A drone's cargo hatch hangs from two pairs of M4 thumb screws, one pair at each end. For each pair I need a piece that holds the nuts under a 3 mm plywood floor and gives the closed hatch something to bear on. Take the midpoint between a pair's screws as the datum. The screws stand at y ±36 mm. The floor's underside is 6 mm above the closed hatch's top face, and has a 16 mm hole over each screw. The nuts are T-nuts with a 5.5 mm barrel 6 mm long and a 15 mm flange. A frame stands 12 mm from the line of the screws, and other parts begin at y ±53. The parcel pulls with 90 N at 3 g, shared by four screws. The screws are undone at every delivery. Make 240 a year.

The gap between floor and hatch is 6 mm and so is the nut's barrel, so a flat piece of 6 mm plywood fills one and houses the other. It is laser-cut and glued under the floor.

The two holes are 5.6 mm, an easy fit for the 5.5 mm barrels. The flanges lie on top of the pad, inside the floor's 16 mm holes, so tightening a screw draws its nut into the wood instead of out of it.

The outline is 22 x 104 mm with 6 mm corners. It leaves 1 mm to the frame and to the parts at each side. About 1,850 mm² is left for glue outside the floor's holes. Half the parcel's pull, 45 N, loads it by 0.02 MPa, so the joint has ample reserve for rough handling of the screws.

CAD program (CadQuery, mm):

```python
"""Nut pad. Under a floor: it is as thick as the T-nuts are long, and the cargo hatch bears on it."""

import cadquery as cq

BOND = 0.1  # bond line between cut faces
PLY = 3
FIREWALL = THICK_PLY = 2 * PLY
CARGO_SCREWS = [(x, y) for x in (617, 933) for y in (-36, 36)]
NUT_PAD = (22, 104)
TEE_NUTS = {3: (4.4, 5, 13, 0.8), 4: (5.5, 6, 15, 0.8)}  # barrel and flange, each diameter and length

result = (
    cq.Workplane("XY")
    .box(*NUT_PAD, THICK_PLY)
    .edges("|Z")
    .fillet(6)
    .pushPoints([(0, y) for _, y in CARGO_SCREWS[:2]])
    .circle((TEE_NUTS[4][0] + BOND) / 2)
    .cutThruAll()
)
```
